A still axle on which the front wheel of a rubber track turns, under water and in mud.

- Datum: middle of the axle, Z along it.
- Two ball bearings, 20 × 47 × 14. Their outer rings are fixed in the wheel, with the inward faces at Z ±8.5.
- Seal sleeves with a 20 mm bore sit on the axle from Z ±24.5 to ±34.5.
- Two fork legs hold the ends: inner faces at Z ±35.5, each with an 11 mm hole on the axis.
- Load square to the axis: 12.8 kN at worst, when a stone jams the track. That is 6.4 kN at each bearing's middle, Z ±15.5.
- The wheel must come out for new bearings.
- 120 pieces a year.

Mud reaches the ends and the seals must not run beside rust, so the axle is stainless 304, turned from bar.

Its middle is a 25 mm collar, 16.9 long. The bearings' inner faces are 17.0 apart, so 0.1 mm of float keeps them from being clamped against each other. The 20 mm journals take bearings and sleeves from either end.

The worst section lies under a bearing's middle, where the end's 8.5 mm tap drilling stops: 6.4 kN × 20 mm = 128 N·m, or 168 MPa. The yield of 304 is about 200, so the margin is thin, though only in a jam.

Each end has an M10 thread, 17 deep, so the legs unbolt and free the wheel. If a joint slips, its screw takes 6.4 kN in shear, 110 MPa on 58 mm².

The part in build123d (millimetres):

```python
"""Idler axle."""

from build123d import *

SIDES = (-1, 1)  # the axle's two ends, along Z
PITCH = {3: 0.5, 4: 0.7, 5: 0.8, 6: 1, 8: 1.25, 10: 1.5, 12: 1.75, 14: 1.5, 16: 2, 72: 2}
FORK_IN = 35.5
SEAL_W = 10
IDLER_BEARING = (20, 47, 14)
CLIP_ROOM = 2
AXLE_FLOAT = 0.1


def tap_drill(d, pitch=None):
    return round(d - (pitch or PITCH[d]) + 0.001, 1)


def tapped(d, start, along, depth):
    """A blind thread, drilled two pitches deeper."""
    plane, core, floor = Plane(origin=start, z_dir=along), tap_drill(d) / 2, depth + 2 * PITCH[d]
    section = turned([(0, 0), (d / 2, 0), (d / 2, depth), (core, depth), (core, floor), (0, floor + 0.6 * core)])
    add(plane * Solid.revolve(section.face(), 360, Axis.Z), mode=Mode.SUBTRACT)


def chamfered(points):
    """A third number breaks that corner by so much."""
    out = []
    for before, corner, after in zip(points[-1:] + points[:-1], points, points[1:] + points[:1]):
        here = Vector(corner[:2])
        ends = [here + (Vector(n[:2]) - here).normalized() * corner[2] for n in (before, after)] if len(corner) > 2 else [here]
        out += [(p.X, p.Y) for p in ends]
    return out


def turned(points):
    """The half section of a round piece, as radius and height."""
    return Sketch([Face(Wire.make_polygon([(r, 0, z) for r, z in chamfered(points)]))])


def both_ways(half, *middle):
    """A section that is the same each side of Z = 0, from its upper half."""
    return [(r, -z, *rest) for r, z, *rest in half[::-1]] + [*middle] + half


IDLER_CLIP_Z = FORK_IN - 1 - SEAL_W - CLIP_ROOM
IDLER_SEAT = IDLER_CLIP_Z - IDLER_BEARING[2]
IDLER_THREAD = 17
IDLER_AXLE = both_ways([(12.5, IDLER_SEAT - AXLE_FLOAT / 2), (10, IDLER_SEAT - AXLE_FLOAT / 2), (10, FORK_IN, 0.8), (0, FORK_IN)])

with BuildPart() as axle:
    revolve(turned(IDLER_AXLE), Axis.Z)
    for side in SIDES:
        tapped(10, (0, 0, side * FORK_IN), (0, 0, -side), IDLER_THREAD)

result = axle.part
```
